- Closes the lower back of a robot's head, from behind the face to the neck, and lets sound from the speaker inside get out.
- Datum: the neck's tilt centre; y rearward, z up.
- It continues the head's given outer skin. Half width and rear y are 48 and 18 at z 55, 57 and 50 at z 75, 64 and 64 at z 105, and 67 and 84 at z 150.
- Above: the skull shell, 2 mm thick, ends at z 140. The two move and come off together.
- In front: the visor ends at y -24 and comes off separately.
- Below: the neck and its cables need an opening 66 mm wide, from y -30 to 40.
- It carries nothing but itself.
- 100 a year, painted.

The skin curves both ways and closes in towards the neck, but it is widest at its open top, so a mould's core would lift straight out. The sound slots would still need a slide in each flank. For 100 a year such a tool doesn't pay, so I print it in PA12 powder, then sand and paint it.

The wall is 2 mm, like the skull's, so the two edges meet flush at z 140. They are glued there, since both come off as one, and that saves screws and bosses in a visible place. Towards the visor, which has to come away by itself, a 0.3 mm seam stays open.

The neck opening is cut 66 mm wide with 12 mm corners. Five upright slots in each flank let the sound out. Each is 3 mm wide and 27 mm long, at a 6 mm pitch, so 3 mm bars remain between them. They sit behind the face at mid height, where the side wall is nearly upright.

The part in CadQuery (millimetres):

```python
"""Nape cover."""

import math
import cadquery as cq

FAR = 500  # a cut that goes through all
SEAM = 0.3  # between covers
WALL = 2  # of printed covers


def polar(r, angle):
    return r * math.cos(math.radians(angle)), r * math.sin(math.radians(angle))


HEAD_SKIN = ((35, 20, -78, -32, 2.6), (41, 35, -86, -10, 2.6), (55, 48, -92, 18, 2.7), (75, 57, -96, 50, 2.8), (105, 64, -104, 64, 2.8), (150, 67, -113, 84, 2.8),
             (185, 63, -114, 80, 2.8), (212, 57, -103, 60, 2.8), (231, 46, -81, 34, 2.7), (239, 32, -61, 12, 2.6), (242, 14, -40, -8, 2.4))
VISOR_SEAM_Y = -24
NAPE_TOP = 140


def oval(z, x0, x1, y0, y1, n):
    """A section at height z. n: 2 an ellipse, 3 full, 6 nearly square."""
    points = []
    for k in range(32):
        c, s = polar(1, 90 + 11.25 * (k + 0.5))
        size = (abs(c) ** n + abs(s) ** n) ** (1 / n)
        points.append(cq.Vector((x0 + x1 + c / size * (x1 - x0)) / 2, (y0 + y1 + s / size * (y1 - y0)) / 2, z))
    return cq.Wire.assembleEdges([cq.Edge.makeSpline(points, periodic=True, parameters=list(range(33)))])


def sections(rows, wall=0, ends=(0, 0), count=24):
    """Sections to loft, at even steps on curves through rows (z, x0, x1, y0, y1, n). With wall, those of the room inside; ends moves its two ends."""
    near = [(rows[max(k - 1, 0)], rows[min(k + 1, len(rows) - 1)]) for k in range(len(rows))]
    inward = lambda a, b, i: wall * min(math.hypot(1, (b[i] - a[i]) / (b[0] - a[0])), 3) * (1 if i % 2 else -1)
    rows = [[r[0], *(r[i] + inward(a, b, i) for i in range(1, 5)), r[5]] for r, (a, b) in zip(rows, near)]
    rows[0][0] += ends[0]
    rows[-1][0] += ends[1]
    steps = [math.hypot(b[0] - a[0], max(abs(v - u) for u, v in zip(a[1:5], b[1:5]))) for a, b in zip(rows, rows[1:])]
    rates = [[(v - u) / h for u, v in zip(a, b)] for a, b, h in zip(rows, rows[1:], steps)]
    slopes = [rates[0], *([2 * p * q / (p + q) if p * q > 0 else 0 for p, q in zip(a, b)] for a, b in zip(rates, rates[1:])), rates[-1]]
    out = []
    for i in range(count):
        s, k = i * sum(steps) / (count - 1), 0
        while k < len(steps) - 1 and s > steps[k]:
            s, k = s - steps[k], k + 1
        t, h = s / steps[k], steps[k]
        blend = lambda a, b, p, q: (1 - t) ** 2 * ((1 + 2 * t) * a + t * h * p) + t * t * ((3 - 2 * t) * b + (t - 1) * h * q)
        out.append(oval(*map(blend, rows[k], rows[k + 1], slopes[k], slopes[k + 1])))
    return out


def centred(*rows):
    """Rows (z, half width, y0, y1, n) of a body that is the same on both sides."""
    return [(z, -w, w, y0, y1, n) for z, w, y0, y1, n in rows]


def head_body(wall=0):
    return cq.Workplane(obj=cq.Solid.makeLoft(sections(centred(*HEAD_SKIN), wall, (wall, -wall), count=30)))


def head_shell():
    """The whole skin, with the opening for the neck."""
    neck = cq.Workplane("XY").center(0, 5).rect(66, 70).extrude(80).edges("|Z").fillet(12)
    return head_body().cut(head_body(WALL)).cut(neck)


front = VISOR_SEAM_Y + SEAM
room = cq.Workplane("XY", origin=(0, front, 0)).box(2 * FAR, FAR - front, NAPE_TOP, centered=(True, False, False))
slots = (
    cq.Workplane("YZ")
    .pushPoints([(y, 116) for y in range(0, 25, 6)])
    .slot2D(27, 3, 90)
    .extrude(FAR, both=True)
)  # sound slots
nape = head_shell().intersect(room).cut(slots)

result = nape
```
